Our DC system has an earthed positive pole. One conductor makes that connection, from the positive busbar down to the steel floor of the chassis. Normally it carries almost nothing. When a negative conductor touches the chassis, it carries the fault: 110 A from the rectifiers, and up to 5 kA from the battery until a breaker opens.

Measure from the axis of the busbar's M5 thread and from the floor's upper face. The busbar's top lies at 31 mm, and its edge is 9 mm from the axis. Two M5 studs stand 11 mm out of the floor, at 29 and 42 mm from the axis on the same side as that edge. Washers on all three are 11 mm across. The floor is painted after the studs are pressed in.

Negative copper runs alongside, 14 mm from the line through the three fixings. More of it hangs 14 mm above the floor from 50 mm onward. Keep 3 mm away from both. Everything is fitted from above, the negative copper before the link. We build 2,000 units a year, with one link in each.

The fault current sets the section. A strip 16 x 3 mm carries 110 A at 2.3 A/mm². At 5 kA the weakest place, beside a hole, sees 5,000 / 31.5 = 159 A/mm² and warms by roughly 130 K a second, so it survives until the breaker opens.

It is cut by laser from copper sheet, bent twice into a step and tinned. One piece has no joint along the way that could work loose.

The upright is centred 15 mm from the busbar's screw. Its upper bend starts 1.5 mm outside the busbar's edge, so the top lies flat on the bar. The inside radius equals the thickness, 3 mm, to spare the copper from cracking.

The foot takes both studs, so the fault has two ways into the steel and the link cannot turn. Paint would insulate both ways, so the studs and the floor under the foot must be masked before painting. The foot ends at 48 mm, 6 mm past the second stud. With 8 mm, as at the busbar's screw, it would end at 50 mm, where the negative copper above begins, and could catch on the way down. Now it passes with 2 mm to spare, and once down it lies 11 mm below that copper. The washer, 5.5 mm in radius, still lies wholly on it. At 16 mm wide, the strip stays 6 mm from the negative copper beside it.

CAD program (CadQuery, mm):

```python
"""Earth link. Earths the positive bar through a 16 x 3 strip, on two studs in the floor.

The origin is the chassis's, not the brief's datum: the busbar's thread stands at x = -143, y = 124,
the floor's upper face lies at z = 1, and the studs follow toward -x.
"""

import cadquery as cq

SHEET = 1
CLEAR = {2.2: 2.4, 2.5: 2.7, 3: 3.3, 4: 4.3, 5: 5.5}
HEIGHT = 44
BAR_T = 3
COLLECTOR_W = 16
BAR_END = 8
FOOT_END = 6  # past the second stud; the negative copper above begins at 8
POSITIVE_Z = 29
POSITIVE_X = -143
BOND_Y, BOND_DROP_X = 124, -158
BOND_BOLT, BOND_STUDS = (POSITIVE_X, BOND_Y), [(x, BOND_Y) for x in (-172, -185)]


def corner(x, z):
    """Selects the bend edge that runs across the bar at x and z."""
    return cq.selectors.NearestToPointSelector((x, BOND_Y, z))


top, foot = POSITIVE_Z + 1.5 * BAR_T, SHEET + BAR_T / 2
half = BAR_T / 2
right, left = POSITIVE_X + BAR_END, BOND_STUDS[-1][0] - FOOT_END
drop_left, drop_right = BOND_DROP_X - half, BOND_DROP_X + half

link = (
    cq.Workplane("XZ", origin=(0, BOND_Y, 0))
    .polyline([
        (right, top + half),
        (drop_left, top + half),
        (drop_left, foot + half),
        (left, foot + half),
        (left, foot - half),
        (drop_right, foot - half),
        (drop_right, top - half),
        (right, top - half),
    ])
    .close()
    .extrude(COLLECTOR_W / 2, both=True)
)

# inside of the bends, then outside
link = link.edges("|Y").edges(
    corner(drop_right, top - half) + corner(drop_left, foot + half)
).fillet(BAR_T)
link = link.edges("|Y").edges(
    corner(drop_left, top + half) + corner(drop_right, foot - half)
).fillet(2 * BAR_T)

bores = (
    cq.Workplane("XY")
    .pushPoints([BOND_BOLT, *BOND_STUDS])
    .circle(CLEAR[5] / 2)
    .extrude(HEIGHT)
)

result = link.cut(bores)
```
